Coolant mist must not get past the plastic rear cover of a robot's elbow, which is taken off now and then for service. The cover's outline wraps six corner circles, given as (y, z) in mm from the elbow axis: (±27.3, −50.5) and (±40.4, −35) with radius 5.5, and (±35.9, 59.6) with radius 10. A lip 1 mm wide runs round this edge. Collars of 2.7 mm radius surround four M3 screws at (±39.5, 56) and (±39.5, −33). Lip and collars bear on the flat housing and leave a gap of 1 mm inside them for the seal. The cover's wall is 2.5 mm thick, so it lies over this gap for only 1.5 mm inward of the lip, and for 1.1 mm at the middle of the top; further in the cover is hollow, but for a tube of 4.8 mm radius round each screw, which faces a boss of 4.5 mm radius in the housing. Temperature is 0 to 40 °C, protection IP54, quantity 400 a year.

The lip and collars carry the screws' force, so the seal only has to fill a fixed 1 mm gap. Soft foam does that with little force and doesn't bow the plastic cover. It must be closed-cell and withstand oil, such as nitrile foam, as open cells would soak up the coolant and pass it on. I take it 1.5 mm thick, so it is squeezed by a third where the cover's wall or a screw's tube lies over it.

The outside follows the lip with 0.1 mm of play. Holes 5.6 mm across let the collars through, so foam surrounds each screw, and mist that creeps along it stays out. The inner edge runs parallel and swells inward round the holes, which gives a band 3.4 mm wide along the sides and on the inner side of the collars. Along the sides the cover's wall squeezes only the outer 1.4 mm of it, and at the middle of the top 1 mm. Round each hole the screw's tube squeezes a ring at least 1.7 mm wide against the housing's boss, and this stops the mist that comes along the screw. The rest lies free and makes the band easier to handle. The inside corners are rounded where the band turns from the side to a collar, so that it doesn't tear there.

It is one closed loop of constant thickness. A steel-rule die cuts both edges and the holes in one stroke, and such a die is cheap enough for 400 pieces a year.

The part in CadQuery (millimetres):

```python
"""Elbow gasket."""

import math
import cadquery as cq

CLEARANCE = {2.5: 2.9, 3: 3.4, 4: 4.5, 5: 5.5, 6: 6.6, 8: 9.0}

GASKET = 1.5
LIP, GASKET_WIDTH = 1, 3.5  # a cover's lip and its collars round the screws bear on the casting, outside the gasket
ELBOW_TOP = 79
ELBOW_BOTTOM = -57
ELBOW_REAR = 82
ELBOW_ROUND = 60
ELBOW_SEAM = 52
ELBOW_HALF = 46
ELBOW_CHAMFER = (16, 19)
ELBOW_COVER_POINTS = [(x, z) for z in (56, -33) for x in (39.5, -39.5)]


def wrap(circles):
    """Where a taut line arrives at, turns round and leaves each circle (x, y, r), anticlockwise."""
    normals = []
    for a, b in zip(circles, circles[1:] + circles[:1]):
        lean = (a[2] - b[2]) / math.dist(a[:2], b[:2])
        normals.append(math.atan2(b[1] - a[1], b[0] - a[0]) - math.acos(lean))
    arcs = []
    for (x, y, r), first, last in zip(circles, normals[-1:] + normals, normals):
        sweep = (last - first) % math.tau
        arcs.append([(x + r * math.cos(a), y + r * math.sin(a)) for a in (first, first + sweep / 2, last)])
    return arcs


def outline(circles, inset=0):
    """The closed profile of that line, moved inwards."""
    arcs = wrap([(x, y, r - inset) for x, y, r in circles])
    profile = cq.Workplane("XY").moveTo(*arcs[0][0])
    for arc, following in zip(arcs, arcs[1:]):
        profile = profile.threePointArc(arc[1], arc[2]).lineTo(*following[0])
    return profile.threePointArc(arcs[-1][1], arcs[-1][2]).close()


def elbow_rim():
    """The seam between the elbow and its cover."""
    (wide, high), r = ELBOW_CHAMFER, 5.5
    top = ELBOW_TOP - ELBOW_ROUND + math.sqrt(ELBOW_ROUND**2 - (ELBOW_SEAM - ELBOW_REAR + ELBOW_ROUND) ** 2)
    corners = [
        (ELBOW_HALF - wide - 2.7, ELBOW_BOTTOM + 1 + r, r),
        (ELBOW_HALF - 0.1 - r, ELBOW_BOTTOM + high + 3, r),
        (ELBOW_HALF - 10.1, top - 11.4, 10),
    ]
    return corners + [(-y, z, r) for y, z, r in corners[::-1]]


def gasket(circles, points, screw, play=0.1):
    """A foam band in a cover's rebate; here it surrounds each screw."""
    bosses = (
        cq.Workplane("XY")
        .pushPoints(points)
        .circle(CLEARANCE[screw] / 2 + LIP + GASKET_WIDTH)
        .extrude(GASKET, both=True)
    )
    window = (
        outline(circles, LIP + GASKET_WIDTH)
        .extrude(-GASKET)
        .cut(bosses)
        .faces(">Z")
        .wires()
        .toPending()
        .offset2D(-2.2)
        .offset2D(2.2)
        .extrude(GASKET, combine=False)
    )
    collars = (
        cq.Workplane("XY")
        .pushPoints(points)
        .circle(CLEARANCE[screw] / 2 + LIP + play)
        .extrude(GASKET)
    )
    return outline(circles, LIP + play).extrude(GASKET).cut(window).cut(collars)


result = gasket(elbow_rim(), ELBOW_COVER_POINTS, 3)
```
